The base frame of a nanoimprint machine has two long rails, 80 high, with their inner faces 940 mm apart. This member joins them, with its top level with theirs. One pattern serves three places. Sizes are in mm from the middle of its top; x runs from rail to rail.

- Press stand: soles of 160 × 90 stand at x = ±235. Their M8 screws are at x = ±172 and ±298, on the centreline.
- Film unit: on the member without soles, a bracket is held by two M6 screws at x = −210, 22 to either side of the centreline.
- Floor bearers, 15 deep, meet its side flush with the top.
- Load: the press unit weighs about 1,000 kg (estimate) and stands on two of these members, so 2.5 kN per sole.
- Screws can be reached from above only.
- Cleanroom; wiped with isopropanol.
- 30 a year.

The member has to carry two soles and take screws from above, with no access for nuts. I use 304 box tube, 100 × 80 with an 8 wall, sawn to 940 and drilled and tapped in a jig before it is welded between the rails. 304 stands up to isopropanol without paint.

The threads set the wall: 8 gives an M8 screw a full diameter of thread. Strength would need less. Two loads of 2.5 kN, each 235 from its rail, give 2,500 × 235 / 52,000 mm³ = 11 MPa at the M6 holes.

The width of 100 carries the 90 deep soles on a flat of 76; their edges reach 7 over its round corners on either side. It also leaves 84 between the side walls, so the M6 holes at ±22 come out in the open; in a 50 wide tube they would run into the walls. The height of 80 matches the rails.

All three members get all six holes, so there is one piece to make and no wrong place to weld it. The holes also let hot air out during welding. On the film unit's member no sole covers the four M8 holes, and if they stayed open, wiping would carry isopropanol and dirt into the tube. So after welding I close each with a stainless M8 × 8 set screw and threadlocker, flush with the top; it is as long as the wall is thick, and fills the thread.

The part in OpenSCAD (millimetres):

```openscad
// Base cross member. Tapped for the stand's soles and for the film unit's bracket, an angle.
// The origin is the middle of the tube, 40 below the middle of its top.

$fn = 96;

WIDTH = 1090;
STAND_OFF = 25;                     // from the skin's face to the frame
TUBE = 50;
WIDE_TUBE = 100;
TUBE_CORNER = 1.5;                  // the corner's radius, in walls
CROSS_WALL = 8;
BASE_H = 80;
FRAME_IN = STAND_OFF + TUBE / 2;    // from the skin's face to the middle of a tube
FRAME_X = WIDTH / 2 - FRAME_IN;
CROSS_L = 2 * FRAME_X - TUBE;
LEG_X = 235;
SOLE_PITCH = 126;
PLATEN = [520, 460, 90];
WEB_X = -PLATEN[0] / 2;
ANGLE_HOLE = 50;
ANGLE_PITCH = 44;
eps = 0.1;

function about(size, middle = 0) = [middle - size / 2, middle + size / 2];

function web_angle_holes(y = 0) = [for (v = about(ANGLE_PITCH, y)) [WEB_X + ANGLE_HOLE, v]];

// Rectangle u by v with corner radius r
module rounded_rectangle(u, v, r) {
    offset(r = r)
        square([u - 2 * r, v - 2 * r], center = true);
}

// Tube along x, u wide in y and v high in z
module box_tube(length, u, v, wall) {
    rotate([90, 0, 90])
        linear_extrude(height = length, center = true)
            difference() {
                rounded_rectangle(u, v, TUBE_CORNER * wall);
                rounded_rectangle(u - 2 * wall, v - 2 * wall, (TUBE_CORNER - 1) * wall);
            }
}

// Holes through the top wall
module holes(d, places) {
    for (p = places)
        translate([p[0], p[1], 0])
            cylinder(d = d, h = BASE_H / 2 + eps);
}

difference() {
    box_tube(CROSS_L, WIDE_TUBE, BASE_H, CROSS_WALL);
    // On the film unit's member, set screws M8 x 8 close these after welding
    holes(8, [for (leg = [-LEG_X, LEG_X]) for (x = about(SOLE_PITCH, leg)) [x, 0]]);
    holes(6, web_angle_holes());
}
```
